The housing of a hanging control panel is a frame, 250 mm wide and 130 mm deep, and this is its lower side. It fits between two corner blocks that each take 24 mm of the width and are 24 mm high. Two M5 screws come through each block and reach 12 mm into this piece, 10 mm from the housing's outer face and 22 and 108 mm behind its front. It must hold the lower edge of a 3.04 mm front plate, whose face lies 2.2 mm behind the housing's front and whose edge ends 18.2 mm from the outer face. A back plate of the same thickness lies flush with the rear, its edge 12.3 mm from the outer face. Operators push and knock the housing daily. Yearly need is 40, but all four sides take the plates' edges in the same way, which makes 36 m a year.

Everything this side does is the same along its length, and the other three sides can use the same section, so one extrusion die replaces milling for all 36 m. Alloy 6063 extrudes well into thin lips, and anodising gives a hard surface for daily handling.

The piece is 202 long, the 250 less two corners. The section is 24 x 130 with a 4 mm outer wall and outside edges rounded to 5. The front lip has a slot 3.2 wide that begins 2.1 behind the front. The plate enters it by 5.8 mm and is held on both faces without screws. At the rear, a rebate 3.04 deep lets the back plate lie flush.

Two round screw ports run the full length at the corner screws' axes, each with a 4.2 bore and a 2 mm slit. So the ends need no drilling, only M5 threads 14 deep, 2 mm more than the screws reach.

The part in CadQuery (millimetres):

```python
"""Pendant bottom."""

import cadquery as cq

GA11 = 3.04
SIDES = (-1, 1)
PENDANT_W = 250
PENDANT_D = 130
RIM = 24
RIM_EDGE = 5
PORTS, PORT_DEPTH, PORT_D, PORT_WEB, PORT_SLIT = ((10, 22), (10, PENDANT_D - 22)), 14, (11, 4.2), 7, 2  # the extrusion's screw ports
PENDANT_WALL = 4
PENDANT_LIPS = (9, 8)
FACE_INSET = 18
BACK_INSET = 12
FACE_Z = -2.2


def pendant_profile(length):
    """The housing's extrusion: x runs in from its outer face, y back from the front."""
    half = length / 2 - RIM
    room = PENDANT_WALL, PENDANT_LIPS[0], PENDANT_D - sum(PENDANT_LIPS)
    face_slot, back_rebate = (FACE_INSET, -FACE_Z - 0.1, 3.2), (BACK_INSET, PENDANT_D - GA11, GA11)

    body = (
        cq.Workplane("XY")
        .rect(RIM, PENDANT_D, centered=False)
        .extrude(half, both=True)
        .edges("|Z and <X")
        .fillet(RIM_EDGE)
    )
    for x, y, depth in (room, face_slot, back_rebate):
        body = body.cut(
            cq.Workplane("XY").moveTo(x, y).rect(RIM, depth, centered=False).extrude(half, both=True)
        )

    for x, y in PORTS:
        port = cq.Workplane("XY").center(x, y)
        body = (
            body.union(port.circle(PORT_D[0] / 2).extrude(half, both=True))
            .union(port.center(-PORT_WEB / 2, 0).rect(PORT_WEB, PORT_WEB).extrude(half, both=True))
        )
        port = cq.Workplane("XY").center(x, y)
        body = (
            body.cut(port.circle(PORT_D[1] / 2).extrude(half, both=True))
            .cut(
                cq.Workplane("XY")
                .center(x + PORT_D[0] / 2, y)
                .rect(PORT_D[0], PORT_SLIT)
                .extrude(half, both=True)
            )
        )

    for s in SIDES:
        body = body.cut(
            cq.Workplane("XY", origin=(0, 0, s * half))
            .pushPoints(PORTS)
            .circle(5 / 2)
            .extrude(-s * PORT_DEPTH)
        )
    return body


result = pendant_profile(PENDANT_W)
```
